- A 2 m length of tray beside a robot track. It holds the leads from the cabinet and carries a screwed lid, over which a cable chain slides.
- Datum: the middle of the 2 mm seam at the left end, 1 outside the sheet; the tray's middle; and the top of the supporting arms.
- Arms at x = 0, 1,000 and 2,000, each 60 wide, with M6 threads 13 to either side of its middle and at y = ±70; the middle arm has only the pair at x = 987. The outer two are shared with the next trays.
- Lid: a channel that drops inside, 242 over its legs, its top at z = 75. M6 nuts in its legs stand out 1.5 each side, at x = 200 and 1,800, z = 40.
- Load: chain and leads, under 200 N/m, and by mistake a person of 1,500 N between two arms.
- Indoors, grinding dust.
- Yearly need: 40.

Stepping on the tray loads it far more than the cables do. A channel folded from 2.5 mm S235, 250 wide and 75 high, has a section modulus of about 8,000 mm³ at its rim. A person midway between arms brings 1,500 × 1,000/4 = 375,000 N mm, so 47 N/mm².

The lid sets the width: 245 inside just takes its legs and the nuts' heads, so the side screws don't pull the walls in. The rim ends level with the lid's top.

Each arm gets one pair of floor screws, at x = 13, 987 and 1,987, so neighbouring trays share the end arms. All holes are 7.5 for M6, because folding shifts them a little. The sheet is laser cut 2 mm short for the seam, and its edges are broken where leads are pulled over them.

CAD program (CadQuery, mm):

```python
"""Duct tray."""

import cadquery as cq

SECTION, SECTIONS = 4000, 3
LENGTH = SECTION * SECTIONS
FOOT_PITCH = 1000
SEAM = 2
TRAY_W = 250
TRAY_H = 75
TRAY_T = 2.5
TRAY_X, TRAY_L, COVER_X = 980, 2000, 7050
FEED_X = 3 * TRAY_L
ARM_XS = [TRAY_X + 50, *range(2 * FOOT_PITCH, LENGTH, FOOT_PITCH), LENGTH - 90]
TRAY_SCREWS = (26, 140)
COVER_SCREW_IN = 200
COVER_SCREW_Z = 40
COVERS = [(COVER_X, FEED_X + TRAY_L - COVER_X), *[(x, TRAY_L) for x in range(FEED_X + TRAY_L, LENGTH, TRAY_L)]]
SHEET_HOLE = 7.5  # M6 through folded sheet
EDGE_BREAK = 0.25


def grid(dx, dy, x=0, y=0):
    """The corners of a rectangle about x, y; two points if one side is 0."""
    return sorted({(x + i * dx / 2, y + j * dy / 2) for i in (-1, 1) for j in (-1, 1)})


def tray_holes(start, length):
    """Two screws into each arm under a length of tray, from its left end."""
    rows = [[x - start for x, _ in grid(TRAY_SCREWS[0], 0, arm) if start < x < start + length] for arm in ARM_XS]
    return [point for row in rows if row for point in grid(0, TRAY_SCREWS[1], row[0])]


def cover_holes(start, length):
    """Where the covers are screwed through the tray's sides along a length, from its left end."""
    return [x - start for left, cover in COVERS for x in (left + COVER_SCREW_IN, left + cover - COVER_SCREW_IN) if start < x < start + length]


def cut_edges(part):
    """The square outside edges of a piece, but for the short ones across a sheet."""
    return part.edges("(not |X) or >Z").filter(lambda edge: edge.Length() > TRAY_T + 0.1)


start = FEED_X + TRAY_L
length = TRAY_L

inside = (
    cq.Workplane("XY", origin=(SEAM / 2, 0, TRAY_T))
    .box(length - SEAM, TRAY_W - 2 * TRAY_T, TRAY_H, centered=(False, True, False))
    .edges("|X and <Z")
    .fillet(TRAY_T)
)
floor_holes = cq.Workplane("XY").pushPoints(tray_holes(start, length)).circle(SHEET_HOLE / 2).extrude(TRAY_H)
side_holes = (
    cq.Workplane("XZ")
    .pushPoints([(x, COVER_SCREW_Z) for x in cover_holes(start, length)])
    .circle(SHEET_HOLE / 2)
    .extrude(TRAY_W, both=True)
)

tray = (
    cq.Workplane("XY", origin=(SEAM / 2, 0, 0))
    .box(length - SEAM, TRAY_W, TRAY_H, centered=(False, True, False))
    .edges("|X and <Z")
    .fillet(2 * TRAY_T)
    .cut(inside)
    .cut(floor_holes)
    .cut(side_holes)
)

result = cut_edges(tray).chamfer(EDGE_BREAK)
```
